Design the core of a two-sided spray head: it takes air (8 bar) and agent (7 bar) from above and feeds a nozzle plate, 800 x 170 mm, on its front and rear. Datum is the middle, x right, y back, z up; the top lies at z 85.

Top: M10 screws at (±100, ±85). Agent enters at x -22, 0, 22, on y -40 for the front and y -8 for the rear. Blow air enters at (150, -50) front and (150, 10) rear, spray air at (80, 52) front and (125, 52) rear.

Each face: six M8 screws at x -100, 0, 100, z ±25. Agent leaves at z 50, 0, -50, at x -22, 0, 22 in front and x 22, 0, -22 behind. Blow air leaves at z 37.5, -12.5, -62.5; spray air at z 65, 15, -35, at their inlets' x. Both faces take the same nozzle plate, over a 5 mm seal plate with an O-ring 12 x 6 round each feed. The block must shut the plate's spare air feeds, which lie at the same heights: blow air at x -150 on both faces, spray air at x -125 in front and x -80 behind.

Keep it under 250 mm front to back, and light. 30 a year.

Straight drillings can make every connection, so this is a single aluminium block, 350 x 220 x 165 mm, with no welds or inner seals.

Each inlet is drilled down from the top and met by bores from its face. Each agent drilling has a single outlet of its own, which keeps six separate circuits, and stops just below that row. The air drillings go down to the lowest row and feed three outlets each. Air holes are 20 mm, agent holes 14 mm, and the outlets 14 and 12.5 mm.

All passages lie in the middle and on the right, so the left can be emptied. A 116 x 140 mm window through the full height saves about 7 kg, and leaves 40 mm walls at the front and rear, which take the screws and shut the nozzle plates' spare air feeds.

The top has O-ring seats round its ten inlets. The block is anodised, with threads and sealing faces masked.

The model, in build123d:

```python
"""Distributor. Each row of each face is one agent circuit; each face has one circuit of spray air and one of blow air. z = 0 is the middle row."""

import math
from build123d import *

def grid(xs, ys):
    return [(x, y) for x in xs for y in ys]


def both(half, middle=0):
    return (middle - half, middle + half)


def row(first, step, count):
    return [first + step * k for k in range(count)]


PITCH = {4: 0.7, 5: 0.8, 6: 1, 8: 1.25, 10: 1.5, 12: 1.75, 16: 2, 20: 2.5}
AIR_PORT_D = 20
AGENT_YS = (-40, -8)
DISTRIBUTOR_SIZE, DISTRIBUTOR_SCREWS = (350, 220, 165), grid(both(100), both(85))
WINDOW_X, WINDOW_SIZE = -102, (116, 140, 15)  # lightens the distributor
AGENT_XS, AIR_X, AIR_YS, SPRAY_AIR_XS, SPRAY_AIR_Y = (-22, 0, 22), 150, (-50, 10), (80, 125), 52  # passages
FACE_SIZE = (800, 40, 170)
NOZZLE_PITCH = 50
NOZZLE_ROWS = row(NOZZLE_PITCH, -NOZZLE_PITCH, 3)
SPRAY_CHANNEL = ((12, 36), (12, 18))
BLOW_CHANNEL = ((17, 36), (-18, -7))
FACE_SCREWS = grid((-100, 0, 100), both(25))
SPRAY_FEED_ZS, BLOW_FEED_ZS = ([z + sum(channel[1]) / 2 for z in NOZZLE_ROWS] for channel in (SPRAY_CHANNEL, BLOW_CHANNEL))
AGENT_FEEDS = list(zip(AGENT_XS, NOZZLE_ROWS))
WAYS = {"+x": (1, 0, 0), "-x": (-1, 0, 0), "+y": (0, 1, 0), "-y": (0, -1, 0), "+z": (0, 0, 1), "-z": (0, 0, -1)}
DOWN = (Align.CENTER, Align.CENTER, Align.MAX)


def seats(way, level, points):
    """Places on the face that lies at level and looks along way; the z of each points out of that face."""
    k = "xyz".index(way[1])
    return [Plane((*p[:k], level, *p[k:]), z_dir=WAYS[way]).location for p in points]


def bore(places, d, depth):
    with Locations(*places):
        Cylinder(d / 2, depth, align=DOWN, mode=Mode.SUBTRACT)


def drilled(places, d, depth):
    """A hole that ends in the drill's point."""
    bore(places, d, depth)
    with Locations(*(place * Pos(0, 0, -depth) for place in places)):
        Cone(0, d / 2, d / 2 / math.tan(math.radians(59)), align=DOWN, mode=Mode.SUBTRACT)


def tapped(places, m, depth, pitch=None):
    """A blind thread, drilled three pitches deeper."""
    pitch = pitch or PITCH[m]
    bore(places, m, depth)
    drilled(places, core(m, pitch), depth + 3 * pitch)


def core(m, pitch):
    return round(m - pitch + (0.01 if m < 10 else -0.01), 1)


AGENT_PORTS, BLOW_PORTS, SPRAY_PORTS = grid(AGENT_XS, AGENT_YS), grid([AIR_X], AIR_YS), grid(SPRAY_AIR_XS, [SPRAY_AIR_Y])
AIR_PORTS = BLOW_PORTS + SPRAY_PORTS


def sealed_ports(level):
    """Seats for O-rings 14 x 2 and 22 x 2 round the ten ports."""
    bore(seats("+z", level, AGENT_PORTS), 18, 1.5)
    bore(seats("+z", level, AIR_PORTS), 26, 1.5)


def distributor_window():
    with BuildSketch(Plane.XY.offset(FACE_SIZE[2] / 2)) as window:
        with Locations((WINDOW_X, 0)):
            RectangleRounded(*WINDOW_SIZE)
    return window.sketch


top, half = FACE_SIZE[2] / 2, DISTRIBUTOR_SIZE[1] / 2
with BuildPart() as distributor:
    with Locations((0, 0, top)):
        Box(*DISTRIBUTOR_SIZE, align=DOWN)
    extrude(distributor_window(), -DISTRIBUTOR_SIZE[2], mode=Mode.SUBTRACT)
    for side, way, agent_y, blow_port, spray_port in zip((-1, 1), ("-y", "+y"), AGENT_YS, BLOW_PORTS, SPRAY_PORTS):
        for x, z in AGENT_FEEDS:
            drilled(seats("+z", top, [(-side * x, agent_y)]), 14, top - z + 4)
            bore(seats(way, side * half, [(-side * x, z)]), 12.5, half - side * agent_y)
        for (x, y), zs in ((blow_port, BLOW_FEED_ZS), (spray_port, SPRAY_FEED_ZS)):
            drilled(seats("+z", top, [(x, y)]), AIR_PORT_D, top - zs[-1] + 4)
            bore(seats(way, side * half, grid([x], zs)), 14, half - side * y)
        tapped(seats(way, side * half, FACE_SCREWS), 8, 18)
    sealed_ports(top)
    tapped(seats("+z", top, DISTRIBUTOR_SCREWS), 10, 21)

result = distributor.part
```
